Two posts stand at the tail of a quadcopter's 3 mm deck plate, each held by an M3 x 10 screw from below, and this part lies under the plate, between it and the two screw heads. It spreads their pressure and shields the plate's rear edge from knocks. Taking the midpoint between the screws as datum, they sit 11.5 mm to either side; the deck is 32 mm wide there and ends 5 mm behind them, with corners of 4 mm radius. The posts are threaded 7 mm deep and the screws must not bottom. The craft lands on grass and gravel, should cost little, and is built 1,000 times a year.

Screw length sets the thickness. A 10 mm screw through the 3 mm deck alone would reach 7 mm into the post, right to the end of its thread. With 1.5 mm more underneath, it reaches 5.5 mm and clamps properly.

A flat strip of phenolic laminate does this cheaply, and routing needs no tool beyond the cutter. The piece is 32 mm wide, to match the deck, and joins both screws, so the pressure of two 5.7 mm heads spreads over one strip. The holes are 3.2 mm, with 2.9 mm of material left at the sides.

Its rear edge runs 8 mm behind the screw line, 3 mm past the deck, so a stone or kerb marks this piece first. The sides are flush with the deck, and the outer corners stand about 1 mm proud of its rounded ones. The front edge has a shallow notch in the middle.

CAD program (OpenSCAD, mm):

```openscad
// Rear lip. The origin lies 101 mm ahead of the midpoint between the screws, level with the underside; +y points to the rear.

$fn = 96;

SIDES = [1, -1];
REAR_LIP_T = 1.5;
M3_CLEAR = 3.2;
REAR_POST = [11.5, 101];
REAR_POSTS = [for (s = SIDES) [s * REAR_POST[0], REAR_POST[1]]];
REAR_LIP_HALF = [[5, 98, 3], [7.5, 95.5, 2], [16, 95.5, 3], [16, 106, 3], [7, 109, 6]];
eps = 0.01;

function xy(c) = [c[0], c[1]];
function unit(v) = v / norm(v);

// The arc that rounds corner p between its neighbours a and b.
function corner_arc(a, p, b, radius) =
    let (
        u = unit(a - p),
        v = unit(b - p),
        angle = acos(u * v),
        centre = p + unit(u + v) * radius / sin(angle / 2),
        start = p + u * radius / tan(angle / 2) - centre,
        from = atan2(start[1], start[0]),
        turn = sign(u[1] * v[0] - u[0] * v[1]) * (180 - angle),
        steps = ceil($fn * abs(turn) / 360)
    )
    [for (i = [0 : steps])
        centre + radius * [cos(from + turn * i / steps), sin(from + turn * i / steps)]];

function both_halves(half) = concat(
    half,
    [for (i = [len(half) - 1 : -1 : 0]) [-half[i][0], half[i][1], half[i][2]]]
);

// A closed outline with a radius at each corner.
module outline(corners) {
    n = len(corners);
    polygon([
        for (i = [0 : n - 1])
            each corner_arc(
                xy(corners[(i + n - 1) % n]),
                xy(corners[i]),
                xy(corners[(i + 1) % n]),
                corners[i][2]
            )
    ]);
}

module lip() {
    difference() {
        linear_extrude(REAR_LIP_T)
            outline(both_halves(REAR_LIP_HALF));
        for (p = REAR_POSTS)
            translate([p[0], p[1], -eps])
                cylinder(d = M3_CLEAR, h = REAR_LIP_T + 2 * eps);
    }
}

lip();
```
